- **Job:** the pivot between a connecting rod and a sliding plate, in the spring balancer of a wearable arm. A second one, on the same plate, holds the eye of a cord.
- **Plate:** 3.04 mm thick, with a 4.3 mm hole at each place.
- **Rod:** 3.04 mm thick aluminium, 13 mm wide, with a 6.0 mm eye. It lies flat beside the plate and must turn freely through about 26°, but not come off.
- **Cord:** 1.5 mm braided, with a spliced eye that must stay beside the plate.
- **Load:** up to 160 N across the pivot from the rod, and 146 N from the cord.
- **Surroundings:** indoors, aluminium dust, no regular oiling.
- **Number:** 10 a year, two in each suit.

A rod that turns needs a hard, smooth journal that a tightened screw cannot pinch. I turn one from 303 stainless, which needs no coating to stay clean without oil.

The journal is 5.94 mm across, for 0.06 mm of play in the 6.0 mm eye. It is 3.4 mm long against the rod's 3.04, so its end clamps on the plate while the rod keeps 0.36 mm of side play. At 160 N the eye bears on it with about 9 MPa.

A collar of 9 × 1 mm keeps the rod on. The same collar and the plate make a 3.4 mm groove that holds the 1.5 mm cord's eye, so both places take the same piece. The 4.2 mm bore passes an M4 screw through bush and plate.

CAD program (build123d, mm):

```python
"""Rod bush."""

from build123d import *

LEAD_IN = 0.4
POST_BORE = 4.2
JOURNAL_D = 6
ROD_JOURNAL = 3.4


def half_section(profile):
    """The half section of a turned piece, from its (radius, z) points."""
    with BuildSketch(Plane.XZ) as flat:
        Polygon((0, profile[0][1]), *profile, (0, profile[-1][1]), align=None)
    return flat.sketch


def stepped(start, *steps):
    """The profile of a shaft from its (diameter, end) steps, with a lead-in at every outer corner."""
    points, radii = [], [0, *[d / 2 for d, _ in steps], 0]
    for k, (d, end) in enumerate(steps):
        for z, way, beside in ((start, 1, radii[k]), (end, -1, radii[k + 2])):
            edge = min(LEAD_IN, (d / 2 - beside) / 2, (end - start) / 4)
            points += [(d / 2 - edge, z), (d / 2, z + way * edge)][::way] if edge > 0.1 else [(d / 2, z)]
        start = end
    return points


ROD_BUSH = stepped(0, (9, 1), (JOURNAL_D - 0.06, 1 + ROD_JOURNAL))
profile = ROD_BUSH
bore = POST_BORE

with BuildPart() as piece:
    revolve(half_section(profile), Axis.Z)
    if bore:
        Hole(bore / 2)

result = piece.part
```
